- Elbow block of a robot: joins the elbow's spindle to the rolling forearm tube. Datum: where both axes cross; x forward, y up, z right.
- Spindle: face at z = -26.3, 62 across, spigot 20 x 2. M4 threads at radius 25.5, at 68°, 90° and 112° above and below.
- Tube: runs in two B-1616 needle bearings, each 31.75 outside and 25.4 long. Thrust washers run at x = -17 and 34.5.
- A collar 51.5 across turns behind, up to x = -17.6.
- A motor mount lies against the underside at y = -18.5, out to z = ±19. At the front its tab goes on to z = -50, and passes the spindle's axis at a distance of 31.6. Its M4 screws are at (x, z) = (-9, 14.2), (27, 14.2), (9, -14.2).
- A switch on the right side: M3 at (x, y) = (4.4, 11.1), (14.8, -11.1).
- The forearm bends the tube with 7.9 N m. 150 a year.

The bending goes into two needle bearings whose middles are 25.7 apart: 7.9 / 0.0257 = 307 N on each. Their seats must be in line, so one 31.71 bore runs through a solid 6061-T6 block and is finished in one pass. The block is 51.5 long, and its end faces carry the thrust washers.

It measures 37 x 38 across. The wall is only 2.65 at the flat top and bottom, but the square corners are thick, and the M4 and M3 threads go there. Their holes end 1.0 from the bore.

Toward the spindle the block grows a disc of radius 31, 7.3 thick, with a recess for the spigot. Its screws stand above and below the block, where a key reaches them. The upper three are cap screws. The lower three are countersunk, because the motor mount passes over them. The disc is cut off at x = -17, which leaves the collar 0.6 to turn.

The model, in FreeCAD:

```python
"""J4 housing."""

import FreeCAD as App
import Part
from FreeCAD import Vector
from math import cos, radians, sin, tan

PITCH = {2: 0.4, 3: 0.5, 4: 0.7, 5: 0.8, 6: 1, 8: 1.25}  # ISO 261 coarse
TAP_DRILL = {2: 1.6, 3: 2.5, 4: 3.3, 5: 4.2, 6: 5, 8: 6.8}
CLEARANCE = {2: 2.4, 3: 3.4, 4: 4.5, 6: 6.6}  # ISO 273 medium
SUNK_HEAD = 2.24  # ISO 10642, in thread diameters
DRILL_POINT = 140
LEAD_IN = 0.5
CUP_PRESS = 0.04
SLIP = 0.03
B1616 = (25.4, 31.75, 25.4)
SWITCH_HOLES = [(11.1, -5.15), (-11.1, 5.15)]
CONE_GAP = 0.5  # between the spigot's end and the floor of its recess
ARM_HALF = 31
ELBOW_FACE, ELBOW_SPIGOT_D, ELBOW_SPIGOT = 26.3, 20, 2
J4_REAR, J4_FRONT, J4_HALF_HEIGHT, J4_HALF = -17, 34.5, 18.5, 19
J4_MOUNT_SCREWS, J4_MOUNT_SEAT = [(-9, 14.2), (27, 14.2), (9, -14.2)], 5
J4_SWITCH_AT, J4_SWITCH_TURN = (9.6, 0), 140

UP, DOWN = Vector(0, 0, 1), Vector(0, 0, -1)


def polar(radius, angle):
    return radius * cos(radians(angle)), radius * sin(radians(angle))


def shifted(points, x, y=0, turn=0):
    c, s = polar(1, turn)
    return [(x + a * c - b * s, y + a * s + b * c) for a, b in points]


ELBOW_SCREWS = [polar(25.5, a) for a in (68, 90, 112)]
ELBOW_SUNK_SCREWS = [(x, -y) for x, y in ELBOW_SCREWS]


def drilled(point, way, *steps):
    """The pieces of a stepped hole (diameter, depth), ... from a point the given way."""
    pieces = []
    for (d1, z1), (d2, z2) in zip(steps, steps[1:]):
        if z1 == z2:
            continue
        start = point + way * z1
        if d1 == d2:
            pieces.append(Part.makeCylinder(d1 / 2, z2 - z1, start, way))
        else:
            pieces.append(Part.makeCone(d1 / 2, d2 / 2, z2 - z1, start, way))
    return pieces


def plain(point, way, d, depth):
    return drilled(point, way, (d, 0), (d, depth))


def point_of(d):
    return d / 2 / tan(radians(DRILL_POINT / 2))


def tapped(point, way, d, engaged):
    """A blind thread for a screw that enters so far."""
    core, thread, hole = TAP_DRILL[d], engaged + 1.6 * PITCH[d], engaged + 3.2 * PITCH[d]
    return drilled(point, way, (d, 0), (d, thread), (core, thread), (core, hole), (0, hole + point_of(core)))


def countersunk(point, way, d, depth):
    return drilled(point, way, (SUNK_HEAD * d, 0), (CLEARANCE[d], (SUNK_HEAD * d - CLEARANCE[d]) / 2),
                   (CLEARANCE[d], depth))


def seat(point, way, d, depth, far_mouth=False):
    """A bore with its lead-in."""
    end = [(d, depth - LEAD_IN), (d + 2 * LEAD_IN, depth)] if far_mouth else [(d, depth)]
    return drilled(point, way, (d + 2 * LEAD_IN, 0), (d, LEAD_IN), *end)


length = J4_FRONT - J4_REAR
thickness = ELBOW_FACE - J4_HALF

flange = Part.makeCylinder(ARM_HALF, thickness, Vector(0, 0, -ELBOW_FACE))
# the collar turns here
flange = flange.cut(Part.makeBox(ARM_HALF, 2 * ARM_HALF, thickness,
                                 Vector(J4_REAR - ARM_HALF, -ARM_HALF, -ELBOW_FACE)))
block = Part.makeBox(length, 2 * J4_HALF_HEIGHT, 2 * J4_HALF,
                     Vector(J4_REAR, -J4_HALF_HEIGHT, -J4_HALF))
body = flange.fuse(block).removeSplitter()

holes = seat(Vector(J4_FRONT, 0, 0), Vector(-1, 0, 0), B1616[1] - CUP_PRESS, length, far_mouth=True)
holes += seat(Vector(0, 0, -ELBOW_FACE), UP, ELBOW_SPIGOT_D + SLIP, ELBOW_SPIGOT + CONE_GAP)
for x, y in ELBOW_SCREWS:
    holes += plain(Vector(x, y, -J4_HALF), DOWN, CLEARANCE[4], thickness)
for x, y in ELBOW_SUNK_SCREWS:
    holes += countersunk(Vector(x, y, -J4_HALF), DOWN, 4, thickness)
for x, y in shifted(SWITCH_HOLES, *J4_SWITCH_AT, J4_SWITCH_TURN):
    holes += tapped(Vector(x, y, J4_HALF), DOWN, 3, 3.7)
for x, z in J4_MOUNT_SCREWS:
    holes += tapped(Vector(x, -J4_HALF_HEIGHT, z), Vector(0, 1, 0), 4, 10 - J4_MOUNT_SEAT)

result = body.cut(holes).removeSplitter()
Part.show(result)
```
